Behind a robot's shoulder, this cover closes the housing over a drive board and its plugs, and people may touch it. Distances count from the housing's centre, backward along the barrel's axis. The flat rim crosses that axis at 57 mm and leans 28°, its top nearer the centre; its outline is about 160 × 175 mm. Four lugs with M3 threads face backward: at 53 mm, 70 mm to either side; at 14 mm, 73 mm up; and at 86 mm, 62 mm down. Each M3 screw carries a captive nylon sealing washer, 6 mm across and 0.5 mm thick. Cables arch back to 104 mm. A sponge seal 3 mm thick lies on the rim and works at 2.2 mm. IP54 applies, and 500 a year are needed.

A light, rounded shell with wells and feet, 500 times a year, suits an injection mould. PC-ABS is tough enough for knocks and doesn't conduct. The barrel only narrows from rim to end, so the mould opens straight along the axis without slides.

The side wall is 3.2 mm. The end lies at 124 mm, which clears the cables, and has a 4 mm edge radius for people's hands. A sunk panel inside a groove decorates it.

Four hollow feet of about 10 mm stand on the lugs and set the cap's height, with 0.3 mm left between edge and rim. Screw heads sit in wells, on 2.5 mm of plastic backed by the lug, so the shell isn't bent when they are tightened. The screws pass inside the seal, so it is the washers under their heads that keep water out of the holes; none may be left out.

A step inside the edge, behind a 1 mm lip, holds the seal 2.2 mm above the rim.

The model, in CadQuery:

```python
"""Shoulder cap."""

import math
import cadquery as cq

CLEAR = {2: 2.4, 2.5: 2.9, 3: 3.4, 4: 4.5, 5: 5.5, 6: 6.6, 8: 9}

barrel_d = 154
side = 90  # centre to the two mouths
belly = 83  # radius at the centre
back, back_r = 124, 60  # centre to the end of the cap, and the radius there
rim, slant = 57, 28  # centre to the slanted rim, and its slant

SHELL = 2.5
CAP_WALL = 3.2
CAP_SCREW = 3
CAP_GROOVE = (3, 2)
CAP_SCREW_INSET = 10
CAP_FOOT_D = 10.5
CAP_FOOT_DEPTH = 4
SCREW_POCKET = 7
GASKET_SEAT = 2.2
CAP_GAP, CAP_LIP = 0.3, 1  # between cap and rim; the wall outside the rebate


def polar(r, angle):
    return r * math.cos(math.radians(angle)), r * math.sin(math.radians(angle))


def spaced(count, start=0.0):
    return [start + 360 * k / count for k in range(count)]


def turned(points):
    return cq.Workplane("XZ").polyline(points).close().revolve(360, (0, 0, 0), (0, 1, 0))


def beyond_rim(offset):
    """All that lies on the cap's side of the slanted rim."""
    c, s = polar(1, slant)
    rim_plane = cq.Plane(origin=(-rim, 0, 0), xDir=(0, -1, 0), normal=(-c, 0, s))
    return cq.Workplane(rim_plane).workplane(offset=offset).rect(400, 400).extrude(200)


def girth(x):
    """The barrel's radius: fullest at the centre, drawn in toward the mouth and the cap."""
    return belly - (belly - barrel_d / 2) * (x / side) ** 2 if x > 0 else belly - (belly - back_r) * (-x / back) ** 2.5


def barrel(wall, start, end):
    xs = [-back - 10 + (back + side + 20) * k / 20 for k in range(21)]
    points = [(x, girth(x) - wall * math.hypot(1, girth(x + 0.5) - girth(x - 0.5))) for x in xs]
    body = (
        cq.Workplane("XY")
        .moveTo(*points[0])
        .spline(points[1:], includeCurrent=True)
        .lineTo(xs[-1], 0)
        .lineTo(xs[0], 0)
        .close()
        .revolve(360, (0, 0, 0), (1, 0, 0))
    )
    length = cq.Workplane("XY").box(end - start, 4 * belly, 4 * belly).translate(((start + end) / 2, 0, 0))
    return body.intersect(length)


def cap_screws():
    """The feet of the cap's four screws; z looks to the cap, x away from the barrel's axis."""
    places = []
    for angle in spaced(4):
        (c, s), x = polar(1, angle), -rim
        for _ in range(5):
            r = girth(x) - CAP_SCREW_INSET + min(s, 0)
            x = -rim + r * s * math.tan(math.radians(slant))
        places.append(cq.Plane(origin=(round(x + CAP_FOOT_DEPTH), round(r) * c, round(r) * s), xDir=(0, c, s), normal=(-1, 0, 0)))
    return places


def radial_slot(place, width, z0, z1, taper=0.0):
    """A slot that starts round at a screw and runs outward."""
    return (
        cq.Workplane(place)
        .workplane(offset=z0)
        .pushPoints([(12, 0)])
        .slot2D(24 + width, width)
        .extrude(z1 - z0, taper=taper)
    )


def cap_pockets():
    """The screws' holes, wells and notches."""
    well = turned([(0, 0), (CLEAR[CAP_SCREW] / 2, 0), (CLEAR[CAP_SCREW] / 2 + 0.05, SHELL), (SCREW_POCKET / 2 - 0.4, SHELL), (SCREW_POCKET / 2 - 0.1, 14), (0, 14)]).val()
    wells = [cq.Workplane(obj=well.moved(cq.Location(place))) for place in cap_screws()]
    notches = [
        radial_slot(place, SCREW_POCKET, SHELL, back + place.origin.x + 2, taper=-0.7).intersect(beyond_rim(GASKET_SEAT + 2))
        for place in cap_screws()
    ]
    return wells + notches


def cap_skin():
    """The barrel's end, with a rounded edge and a sunk panel inside a groove."""
    panel, (width, depth) = 0.8 * back_r, CAP_GROOVE
    groove = turned([(0, 0), (panel + 1, 0), (panel, depth), (panel - width + 1.5, depth), (panel - width + 1, 1), (0, 1)])
    groove = groove.rotate((0, 0, 0), (0, 1, 0), 90).translate((-back, 0, 0))
    return barrel(0, -back, 10).edges("<X").fillet(4).cut(groove)


def cap_hollow():
    """With the gasket's rebate round its edge."""
    hollow = barrel(CAP_WALL, CAP_WALL + 0.5 - back, 12)
    for place in cap_screws():
        hollow = hollow.cut(radial_slot(place, CAP_FOOT_D, 0, back + place.origin.x, taper=-0.7))
    return hollow.union(barrel(CAP_LIP, -back, 12).cut(beyond_rim(GASKET_SEAT)))


def cap_feet():
    foot = turned([(0, 0), (CAP_FOOT_D / 2 - 0.25, 0), (CAP_FOOT_D / 2 - 0.1, 11), (0, 11)]).val()
    return [cq.Workplane(obj=foot.moved(cq.Location(place))) for place in cap_screws()]


cap = cap_skin().cut(cap_hollow()).intersect(beyond_rim(CAP_GAP))
for foot in cap_feet():
    cap = cap.union(foot)
for pocket in cap_pockets():
    cap = cap.cut(pocket)

result = cap
```
